On the motor side of a cycloidal reducer, this part closes the rotating carrier and holds the upper bearings; it passes half of a 1,323 Nm crash torque into six posts. From the face on the posts, they offer M6 threads on a 111 mm circle at 45, 90, 135, 225, 270 and 315°, and 8 mm taper pins on an 87 mm circle at 90 and 270°; a main bearing's inner ring, 130 mm bore, reaches from -0.5 to 12 mm and is clamped through a 1 mm spacer. Crank bearing cups of 28 mm, at 0 and 180° and 49.5 mm radius, have their backs at 13 mm under 1 mm shims and must stay removable; a 66 × 8 mm bearing for a hollow gear sits on the axis with its top at 19.5 mm, and gears turn above 20 mm. Build 4,000 a year.

The flange has no wearing surface, so normalised C45 is enough, forged as a ring, turned and milled. Its bearing seats, pin tapers and crank bores are ground while it is joined to the carrier.

A 137 mm collar starts 13 mm up and clamps the bearing's inner ring through the spacer. The total height of 17.5 mm stays under the gears. Screw heads sink into counterbores 7.2 mm deep. The crank bores run right through, so the cups go in from above, and a groove of 29.4 × 1.3 mm in each takes a circlip over the shim. The centre bearing sits 6 mm deep on a 1.5 mm shoulder and stands 2 mm proud.

Walls are thin where the bores crowd together: 1.2 mm between circlip groove and the corner under the collar, 1.5 mm between crank bore and main seat, 1.7 mm between screw counterbore and pin taper, and 1.8 mm between circlip groove and centre seat. A shallow recess takes the maker's mark.

The part in build123d (millimetres):

```python
"""Input flange."""

import math
from build123d import *

CRANK_RADIUS = 49.5
EDGE = 0.5  # chamfer on turned edges and lead-ins
SMALL_EDGE = 0.3
PRESS = 0.01  # interference of the taper pins and the cones
RING_PRESS = 0.03  # interference of the main inner rings and the centre bearing
MAIN_BORE = 130
MAIN_INNER_W = 12.5
HOUSING_Z = 3.5  # the output face stands so far out
RING_W = 18
RING_LOW = 18
RING_HIGH = RING_LOW + RING_W
LOW_Z = HOUSING_Z + RING_LOW
HIGH_Z = HOUSING_Z + RING_HIGH
MID_Z = (LOW_Z + HIGH_Z) / 2
SIDE_GAP = 0.5  # between the pin ring's faces and the carrier halves
FLANGE_Z = HIGH_Z + SIDE_GAP
INNER_SEAT = MAIN_BORE + RING_PRESS
SCREW_CIRCLE = 111
SCREW_STEP = 45
SCREW_ANGLES = [side + k * SCREW_STEP for side in (90, 270) for k in (-1, 0, 1)]
DOWEL_D = 8  # small end of an ISO 8736 taper pin
DOWEL_TAPER = 1 / 50
DOWEL_L = 24
DOWEL_CIRCLE = 87
DOWEL_SUNK = 4
DOWEL_MOUTH = 9.6
CRANK_SPOTS = [(CRANK_RADIUS, 0), (-CRANK_RADIUS, 0)]
FLANGE_D = 137
FLANGE_H = 17.5
FLANGE_BORE = 63
SPACER_T = 1  # ground to the gauged stack, between 0.9 and 1.45; the bearings' tolerance asks for 1.2 at most
COLLAR_Z = MAIN_INNER_W + SPACER_T - SIDE_GAP
SCREW_HOLE = 6.6
COUNTERBORE_D = 12
COUNTERBORE_DEPTH = 7.2
HOLE_EDGE = 0.8
RECESS = (24, 15.5, 2.5)  # for the maker's mark
RECESS_RADIUS = 52.5
RECESS_ANGLE = -67.5
RECESS_CORNER = 4.5
RECESS_FILLET = 2
CENTRE_OD = 66  # outer diameter
CENTRE_SEAT = CENTRE_OD - RING_PRESS  # this closes the slim ring by 0.025, so the bearing is ordered with C4 clearance
CENTRE_SEAT_DEPTH = 6
TAPER_BORE = 12
TAPER_OD = 28  # both cups of a crank are a push fit in one ground bore, JS6
TAPER_T = 12.5
WASHER = (TAPER_BORE + 0.2, 27, 1)  # bore, outside, thickness
SHIM = (22, TAPER_OD - 0.2, 1)  # ground to the gauged stack, between 0.8 and 1.45
CUP_REACH = RING_W / 2 + WASHER[2] + TAPER_T  # from the crank's middle to each cup's back
BORE_CLIP = (29.4, 1.3, 1.2)  # DIN 472 28 x 1.2: groove diameter, groove width, thickness
BORE_CLIP_Z = MID_Z + CUP_REACH + SHIM[2]
BORE_GROOVE_Z = BORE_CLIP_Z + BORE_CLIP[2] - BORE_CLIP[1] - FLANGE_Z  # in the flange
UP = (Align.CENTER, Align.CENTER, Align.MIN)


def polar(radius, angle):
    return radius * math.cos(math.radians(angle)), radius * math.sin(math.radians(angle))


def ring_of(circle, count, start=0):
    return [polar(circle / 2, start + 360 * k / count) for k in range(count)]


SCREW_SPOTS = [polar(SCREW_CIRCLE / 2, a) for a in SCREW_ANGLES]
DOWEL_SPOTS = ring_of(DOWEL_CIRCLE, 2, 90)
TOP_Z = FLANGE_Z + FLANGE_H
DOWEL_Z = TOP_Z - DOWEL_SUNK - DOWEL_L


def chamfered(corners):
    """Points (diameter, z) of an outline whose corners are (diameter, z) or (diameter, z, chamfer)."""
    points = []
    for before, (d, z, *edge), after in zip(corners[-1:] + corners, corners, corners[1:] + corners[:1]):
        if not edge:
            points.append((d, z))
            continue
        for other_d, other_z, *_ in (before, after):
            share = edge[0] / math.hypot((other_d - d) / 2, other_z - z)
            points.append((d + (other_d - d) * share, z + (other_z - z) * share))
    return points


def section(corners):
    """Half section to revolve about z."""
    with BuildSketch(Plane.XZ) as sketch:
        Polygon(*[(d / 2, z) for d, z in chamfered(corners)], align=None)
    return sketch.sketch


def dowel_bore(z):
    """Diameter of the taper that runs through both carrier halves, at z above the output face."""
    return DOWEL_D - PRESS + (z - DOWEL_Z) * DOWEL_TAPER


def dowel_hole(top, depth, mouth, *below):
    """Room of that taper from the face at height top, which lies on z = 0."""
    edge = (mouth - dowel_bore(top)) / 2
    with BuildPart(mode=Mode.PRIVATE) as hole:
        revolve(section([(0, 0), (mouth, 0), (dowel_bore(top - edge), -edge), (dowel_bore(top - depth), -depth), *below]), Axis.Z)
    return hole.part


FLANGE_SECTION = [
    (FLANGE_BORE, 0, EDGE), (INNER_SEAT, 0, EDGE), (INNER_SEAT, COLLAR_Z), (FLANGE_D, COLLAR_Z, SMALL_EDGE), (FLANGE_D, FLANGE_H, SMALL_EDGE),
    (CENTRE_SEAT, FLANGE_H, SMALL_EDGE), (CENTRE_SEAT, FLANGE_H - CENTRE_SEAT_DEPTH), (FLANGE_BORE, FLANGE_H - CENTRE_SEAT_DEPTH)]

groove_d, groove_w, _ = BORE_CLIP
with BuildPart() as flange:
    revolve(section(FLANGE_SECTION), Axis.Z)
    with BuildSketch(Plane.XY.offset(FLANGE_H)):
        with PolarLocations(RECESS_RADIUS, 1, RECESS_ANGLE):
            RectangleRounded(*RECESS[:2], RECESS_CORNER)
    extrude(amount=-RECESS[2], mode=Mode.SUBTRACT)
    fillet(flange.edges().filter_by_position(Axis.Z, FLANGE_H - RECESS[2] - 0.1, FLANGE_H - RECESS[2] + 0.1), RECESS_FILLET)
    with Locations(Plane.XY.offset(FLANGE_H)):
        with Locations(*SCREW_SPOTS):
            CounterSinkHole(COUNTERBORE_D / 2, COUNTERBORE_D / 2 + HOLE_EDGE, COUNTERBORE_DEPTH, 90)
            Hole(SCREW_HOLE / 2)
        with Locations(*DOWEL_SPOTS):
            add(dowel_hole(TOP_Z, FLANGE_H, DOWEL_MOUTH, (0, -FLANGE_H)), mode=Mode.SUBTRACT)
        with Locations(*CRANK_SPOTS):
            CounterSinkHole(TAPER_OD / 2, TAPER_OD / 2 + SMALL_EDGE, counter_sink_angle=90)
    with Locations(*[(x, y, BORE_GROOVE_Z) for x, y in CRANK_SPOTS]):
        Cylinder(groove_d / 2, groove_w, align=UP, mode=Mode.SUBTRACT)

result = flange.part
```
